This piece bolts a 40 kg servo motor to its machine and holds the front bearing. All depths run rearward from the mounting face.

The machine has an IEC FF215 face: 180 mm recess, bolts for 14.5 mm holes on 215 mm at the diagonals. The motor housing begins at 17.8 mm, with a 166 mm bore and eight M6 threads on 195 mm, 15 degrees either side of each diagonal. No screw head may touch the machine. The joint must keep water out.

The bearing is 85 mm outside and 19 mm wide, from 12.5 mm. A steel plate behind it clamps its outer ring with up to 15 kN, through M5 screws on 100 mm at the diagonals. A 45 x 80 x 8 shaft seal may be added later between 2 and 10 mm.

Loads are 2.8 kN across the bearing, 0.97 kN thrust and 147 N m. It runs near 110 °C. Quantity: 2,500 a year.

The bolts need thick ears while the middle can be thin, so I cast it in A356 in a gravity die, which fills 17.8 mm sections soundly. The outline is a 185 mm square with 20 mm corners. Between pilot and hub there is only a thin web, stiffened by four diagonal ribs 11 mm wide that run toward the bolts.

Eight notches 8.5 mm deep take the M6 heads, which then lie 2.5 mm below the mounting face.

The lathe cuts the 180 mm pilot, the 165.98 mm spigot and the 84.98 mm bearing seat. A groove in the spigot squeezes a 2 mm O-ring to 1.5 mm. The bearing stops against a 77 mm lip, and the hub ends 0.2 mm short of its rear face, so the plate presses on the ring first. That clamp matters because the warm seat lets go. Ahead of the lip the 80 mm seal seat is machined now and stays empty.

The part in build123d (millimetres):

```python
"""Flange."""

import math
from build123d import *

FLANGE_STOCK = 1.2
DRAFT = 2
LEAD_IN = 0.5
FLANGE_SQUARE = 185
FLANGE_T = 17.8
EAR_R = 20
FLANGE_DRAFT = 1  # of its outline, from the rear side
FLANGE_BREAK = 0.4  # on the outline and the mounting holes, both sides
BOLT_CIRCLE = 215
BOLT_HOLE = 14.5
PILOT_D = 180  # j6
PILOT_H = 3.7
PILOT_INNER = 164
NOTCH_DEPTH = 8.5
NOTCH_FROM, NOTCH_TO = 22, 59  # along the edge, from its middle
NOTCH_R = 6
END_CORE = 6  # the cored lead of an end screw's hole
HUB_D = 100
STEP_D, STEP_AT = 126, 3
WEB_AT = 13
FLANGE_WALL = 4.8
FLANGE_RIB = 11
RIB_AT = -1.5
PAD_CIRCLE, PAD_L, PAD_W = 162, 34, 11
MOUTH_D = 85
SEAL_SEAT_D, SEAL_AT, SEAL_W = 80, 2, 8  # for the optional DIN 3760 seal 45 x 80 x 8
SEAL_END_AT = SEAL_AT + SEAL_W
LIP_D = 77
SPIGOT_D, SPIGOT_INNER = 166, 155
SPIGOT_PLAY = 0.02  # JS6 / js6, in the housing's bore: this fit centres the rotor's front end in the stator
SPIGOT_GROOVE_D = 163
SPIGOT_GROOVE_W = 2.8
SPIGOT_GROOVE_AT = 20.2
RETAINER_CIRCLE = 100
RETAINER_BOSS = 11
END_CIRCLE = 195  # end screws: the eight M6 into the housing, one on either side of each diagonal
FLANGE_SCREWS = [30, 60, 120, 150, 210, 240, 300, 330]
PITCH = {3: 0.5, 4: 0.7, 5: 0.8, 6: 1, 8: 1.25, 12: 1.75}
CLEARANCE = {3: 3.4, 4: 4.5, 5: 5.5, 6: 6.6}
RETAINER_TAP = (5, 12.5, 15)
FRONT_BEARING = (45, 85, 19, 12, 10)  # 6209
FRONT_BEARING_AT, FRONT_SEAT_D = 12.5, FRONT_BEARING[1] - 0.02  # M6
COLLAR_AT = FRONT_BEARING_AT + FRONT_BEARING[2]
BEARING_PROUD = 0.2
HUB_END_AT = COLLAR_AT - BEARING_PROUD
FLIP = Rot(0, 180, 0)
ON_BASE = (Align.CENTER, Align.CENTER, Align.MIN)


def polar(r, angle):
    return r * math.cos(math.radians(angle)), r * math.sin(math.radians(angle))


def swung(point, angle):
    """A corner (x, y) or (x, y, radius), turned about the axis."""
    x, y, _ = Vector(*point[:2]).rotate(Axis.Z, angle)
    return (round(x, 6), round(y, 6), *point[2:])


def ring_of(circle, angles):
    return [polar(circle / 2, a) for a in angles]


def outline(corners):
    """A sketch from corners (x, y) or (x, y, radius)."""
    area = sum(a[0] * b[1] - a[1] * b[0] for a, b in zip(corners, [*corners[1:], corners[0]]))
    with BuildSketch() as sketch:
        Polygon(*[c[:2] for c in corners[:: 1 if area > 0 else -1]], align=None)
        for x, y, radius in (c for c in corners if len(c) > 2):
            fillet(sketch.vertices().sort_by_distance((x, y, 0))[0], radius)
    return sketch.sketch


def section(corners):
    """Half a section, (r, z) or (r, z, radius), to revolve about z."""
    return Plane.XZ * outline(corners)


def lean(depth):
    return depth * math.tan(math.radians(DRAFT))


def tap_drill(d):
    return round(d - PITCH[d] + 0.01, 1)


def tapped(d, deep, drilled):
    """The room of a blind tapped hole, from z = 0 along +z."""
    with BuildPart() as hole:
        Cylinder(d / 2, deep, align=ON_BASE)
        Cylinder(tap_drill(d) / 2, drilled, align=ON_BASE)
    return hole.part


DIAGONALS = [45, 135, 225, 315]


def notch_corners():
    """The floor of the notch round the screw at 30 degrees, open to the flange's edge."""
    screw, edge = Vector(*polar(END_CIRCLE / 2, FLANGE_SCREWS[0])), FLANGE_SQUARE / 2
    walls = []
    for start, side in ((Vector(edge, NOTCH_FROM), 1), (Vector(edge, NOTCH_TO), -1)):
        reach = screw - start
        walls.append((start, reach.normalized().rotate(Axis.Z, side * math.degrees(math.asin(NOTCH_R / reach.length)))))
    (a, u), (b, v) = walls
    apex = a + u * ((b - a).cross(v).Z / u.cross(v).Z)
    return [tuple(a - u * 6)[:2], (apex.X, apex.Y, NOTCH_R), tuple(b - v * 6)[:2]]


def notch_floors():
    """All eight, two beside each ear."""
    notch = notch_corners()
    return [outline([swung(c, angle) for c in corners]) for corners in (notch, [(x, -y, *r) for x, y, *r in notch]) for angle in (0, 90, 180, 270)]


def flange_casting():
    face, top, back, end = -FLANGE_STOCK, -PILOT_H - FLANGE_STOCK, FLANGE_T + FLANGE_STOCK, HUB_END_AT + FLANGE_STOCK
    hub, step, pilot, spigot = HUB_D / 2, STEP_D / 2, PILOT_D / 2 + FLANGE_STOCK, SPIGOT_D / 2 + FLANGE_STOCK
    mouth, seat, lip, bore = (d / 2 - FLANGE_STOCK for d in (MOUTH_D, SEAL_SEAT_D, LIP_D, FRONT_BEARING[1]))
    mouth_floor, seat_floor, bore_floor, hollow = SEAL_AT - FLANGE_STOCK, SEAL_END_AT - FLANGE_STOCK, FRONT_BEARING_AT + FLANGE_STOCK, STEP_AT + FLANGE_WALL
    with BuildPart() as casting:
        with BuildSketch(Plane.XY.offset(back)):
            RectangleRounded(FLANGE_SQUARE, FLANGE_SQUARE, EAR_R)
        extrude(amount=face - back, taper=FLANGE_DRAFT)
        Cylinder(PILOT_D / 2 - 1, 4 * FLANGE_T, mode=Mode.SUBTRACT)
        # pilot ring, web, step, hub and spigot
        revolve(section([
            (pilot, top), (pilot + lean(PILOT_H), face), (pilot + lean(PILOT_H), back), (spigot + lean(end - back), back, 1.5), (spigot, end),
            (SPIGOT_INNER / 2, end), (SPIGOT_INNER / 2 - 2 * lean(end - back), FLANGE_T, 1.5),
            (step - FLANGE_WALL + 2 * lean(FLANGE_T - hollow), FLANGE_T, 3), (step - FLANGE_WALL, hollow, 1.5), (hub, hollow, 1.5),
            (hub - lean(end - hollow), end), (bore, end), (bore - lean(end - bore_floor), bore_floor, 1.5), (lip, bore_floor), (lip, seat_floor),
            (seat, mouth_floor), (mouth - lean(mouth_floor - top), mouth_floor, 1.5), (mouth, top), (hub, top), (hub + 2 * lean(STEP_AT - top), STEP_AT, 1.5),
            (step, STEP_AT, 2), (step + 2 * lean(WEB_AT - STEP_AT), WEB_AT, 2),
            (PILOT_INNER / 2 - 1.5 * lean(WEB_AT - top), WEB_AT, 2), (PILOT_INNER / 2, top)]), Axis.Z)
        # four ribs, each with an ejector pad at the pilot ring
        with BuildSketch(Plane.XY.offset(RIB_AT)):
            with PolarLocations(PAD_CIRCLE / 2, 4, DIAGONALS[0]):
                SlotOverall(PAD_L, PAD_W, rotation=90)
        extrude(amount=WEB_AT - RIB_AT + 1, taper=-DRAFT)
        for inner, outer, down_to in ((hub - 3, step, STEP_AT + 1), (step - 2, PILOT_INNER / 2, WEB_AT + 1)):
            with BuildSketch(Plane.XY.offset(RIB_AT)):
                with PolarLocations((inner + outer) / 2, 4, DIAGONALS[0]):
                    Rectangle(outer - inner, FLANGE_RIB)
            extrude(amount=down_to - RIB_AT, taper=-DRAFT)
        # bosses for the retainer's screws
        with BuildSketch(Plane.XY.offset(end)):
            with PolarLocations(RETAINER_CIRCLE / 2 + 3, 4, DIAGONALS[0]):
                SlotCenterToCenter(6, RETAINER_BOSS)
        extrude(amount=hollow - 0.5 - end, taper=-DRAFT)
        # notches for the heads of the eight end screws
        for floor in notch_floors():
            extrude(Pos(0, 0, NOTCH_DEPTH) * floor, amount=face - NOTCH_DEPTH, taper=-DRAFT, mode=Mode.SUBTRACT)
        with BuildSketch(Plane.XY.offset(face)):
            with Locations(*ring_of(BOLT_CIRCLE, DIAGONALS)):
                Circle(BOLT_HOLE / 2 - FLANGE_STOCK)
        extrude(amount=back - face, taper=DRAFT, mode=Mode.SUBTRACT)
        with BuildSketch(Plane.XY.offset(NOTCH_DEPTH)):
            with Locations(*ring_of(END_CIRCLE, FLANGE_SCREWS)):
                Circle(END_CORE / 2)
        extrude(amount=back - NOTCH_DEPTH, taper=DRAFT, mode=Mode.SUBTRACT)
    return casting.part


far, pilot, spigot, bore, seat, lip = FLANGE_SQUARE, PILOT_D / 2, (SPIGOT_D - SPIGOT_PLAY) / 2, FRONT_SEAT_D / 2, SEAL_SEAT_D / 2, LIP_D / 2
top, end, groove, mouth = -PILOT_H, HUB_END_AT, SPIGOT_GROOVE_AT, MOUTH_D / 2
with BuildPart() as flange:
    add(flange_casting())
    # what the lathe leaves: mounting face and pilot, spigot with its O-ring groove, bearing and seal seats
    revolve(section([
        (mouth + LEAD_IN, top), (pilot - LEAD_IN, top), (pilot, top + LEAD_IN), (pilot, 0), (far, 0), (far, FLANGE_T), (spigot, FLANGE_T),
        (spigot, groove), (SPIGOT_GROOVE_D / 2, groove), (SPIGOT_GROOVE_D / 2, groove + SPIGOT_GROOVE_W), (spigot, groove + SPIGOT_GROOVE_W),
        (spigot, end - LEAD_IN), (spigot - LEAD_IN, end), (bore + LEAD_IN, end), (bore, end - LEAD_IN), (bore, FRONT_BEARING_AT),
        (lip, FRONT_BEARING_AT), (lip, SEAL_END_AT), (seat, SEAL_END_AT), (seat, SEAL_AT + LEAD_IN), (seat + LEAD_IN, SEAL_AT),
        (mouth, SEAL_AT), (mouth, top + LEAD_IN)]), Axis.Z, mode=Mode.INTERSECT)
    with Locations(*ring_of(BOLT_CIRCLE, DIAGONALS)):
        Hole(BOLT_HOLE / 2)
    # the edges that a hand meets: outline, notches and mounting holes, on the mounting face and the rear face
    faces = flange.faces().filter_by(Plane.XY).sort_by(SortBy.AREA)
    for level in (0, FLANGE_T):
        face = faces.filter_by(lambda f: math.isclose(f.center().Z, level, abs_tol=0.01))[-1]
        mouths = face.edges().filter_by(GeomType.CIRCLE).filter_by(lambda e: math.isclose(e.radius, BOLT_HOLE / 2))
        chamfer(face.outer_wire().edges() + mouths, FLANGE_BREAK)
    with Locations(*ring_of(END_CIRCLE, FLANGE_SCREWS)):
        Hole(CLEARANCE[6] / 2)
    with Locations(*[Pos(x, y, end) * FLIP for x, y in ring_of(RETAINER_CIRCLE, DIAGONALS)]):
        add(tapped(*RETAINER_TAP), mode=Mode.SUBTRACT)

result = flange.part
```
